- **Job:** holds a small centrifuge rotor upright on the bench while its tubes are loaded. The rotor is lowered in and lifted out by hand.
- **Rotor, measured from its flat tip, on its axis:** the tip is 9.5 mm across. From there a cone of 100° included angle widens to 38.5 mm at 12.2 mm up. The rim is 24 mm across, at 31 mm.
- **Keep clear:** the cone carries flutes between 16 and 32 mm diameter. These and the tip must touch nothing.
- **Hole in the tip:** 4 mm bore, with a 45° mouth 5 mm across. The mouth starts 0.1 mm up, and the hole is 6.9 mm deep.
- **Load:** the rotor weighs 0.45 N. A finger may press on its rim, and it must then lean by less than 1°.
- **Room:** 60 mm square of bench.
- **Surroundings:** laboratory, 2 to 40 °C.
- **Quantity:** 500 a year.

The rotor must centre itself, touch only on its smooth outer ring and not swivel. A matching conical seat, 38 mm across at the mouth, carries it outside 34.7 mm diameter. Below that the pocket drops away, and the tip hangs 1.5 mm above the floor.

A cone alone lets the rotor swivel about a point some 32 mm above its tip. A domed post, 3.7 mm across, therefore enters the 4 mm hole by 2 mm. The gap at the hole's edge is 0.2 mm, which limits the lean to about 0.4°.

The foot is 52 mm square, so a press on the 24 mm rim falls well inside it.

Injection moulding in ABS forms seat, post and skirt together. The block is cored from below to walls of about 2 mm. Draft is 0.5° outside and 1° inside, and nothing is undercut, so a plain two-plate mould releases it.

The model, in build123d:

```python
"""Stand, upright on the bench at z = 0. The rotor's tip, from which the brief measures, hangs at ROTOR_Z, 4.04 mm up."""

from math import radians, sin, tan
from build123d import *

TIP_D, UNDER_SLOPE = 9.5, 40
BUSHING_BORE = 4
STAND_W, STAND_H, CORNER_R, TOP_R = 52, 16, 6.5, 1.5
MOUTH_D = 38
POCKET_D, FLOOR_Z = 33, 2.5  # clears the flutes and the tip
POST_PLAY, POST_REACH = 0.3, 2  # a domed post enters the bushing, a sleeve whose bore is the hole in the rotor's tip, and keeps the rotor from swivelling on its cone
WALL, INNER_R = 2, 0.5  # cored from below
DRAFT, CORE_DRAFT = 0.5, 1


def slope(degrees):
    return tan(radians(degrees))


ROTOR_Z = STAND_H - (MOUTH_D - TIP_D) / 2 * slope(UNDER_SLOPE)


def corner(sketch, point):
    return sketch.vertices().sort_by_distance(point)[0]


def pocket(wall):
    """The rotor's seat and the room under it, grown by a wall."""
    mouth = MOUTH_D / 2 + wall / sin(radians(UNDER_SLOPE))
    knee = (POCKET_D / 2 + wall, STAND_H - (mouth - POCKET_D / 2 - wall) * slope(UNDER_SLOPE))
    foot = (knee[0] - (knee[1] - FLOOR_Z + wall) * slope(CORE_DRAFT), FLOOR_Z - wall)
    with BuildPart() as room:
        with BuildSketch(Plane.XZ) as section:
            Polygon((0, foot[1]), foot, knee, (mouth, STAND_H), (0, STAND_H), align=None)
            fillet(corner(section, foot), INNER_R + wall)
            fillet(corner(section, knee), INNER_R + WALL - wall)
        revolve(axis=Axis.Z)
    return room.part


def post():
    radius, top = (BUSHING_BORE - POST_PLAY) / 2, ROTOR_Z + POST_REACH
    with BuildPart() as pin:
        with BuildSketch(Plane.XZ):
            with BuildLine():
                Polyline((0, top), (0, FLOOR_Z), (radius + (top - radius - FLOOR_Z) * slope(CORE_DRAFT), FLOOR_Z), (radius, top - radius))
                CenterArc((0, top - radius), radius, 0, 90)
            make_face()
        revolve(axis=Axis.Z)
    return pin.part


def stand_block():
    with BuildPart() as block:
        with BuildSketch():
            RectangleRounded(STAND_W, STAND_W, CORNER_R)
        extrude(amount=STAND_H, taper=DRAFT)
        fillet(block.edges().group_by(Axis.Z)[-1], TOP_R)
        add(pocket(0), mode=Mode.SUBTRACT)
        add(post())
        fillet(block.edges().filter_by_position(Axis.Z, FLOOR_Z, FLOOR_Z).sort_by(SortBy.LENGTH)[0], INNER_R)
    return block.part


def stand_hollow():
    with BuildPart() as hollow:
        with BuildSketch():
            RectangleRounded(STAND_W - 2 * WALL, STAND_W - 2 * WALL, CORNER_R - WALL)
        extrude(amount=STAND_H - WALL, taper=CORE_DRAFT)
        add(pocket(WALL), mode=Mode.SUBTRACT)
        fillet(hollow.edges().group_by(Axis.Z)[-1], INNER_R)
    return hollow.part


with BuildPart() as stand:
    add(stand_block())
    add(stand_hollow(), mode=Mode.SUBTRACT)

result = stand.part
```
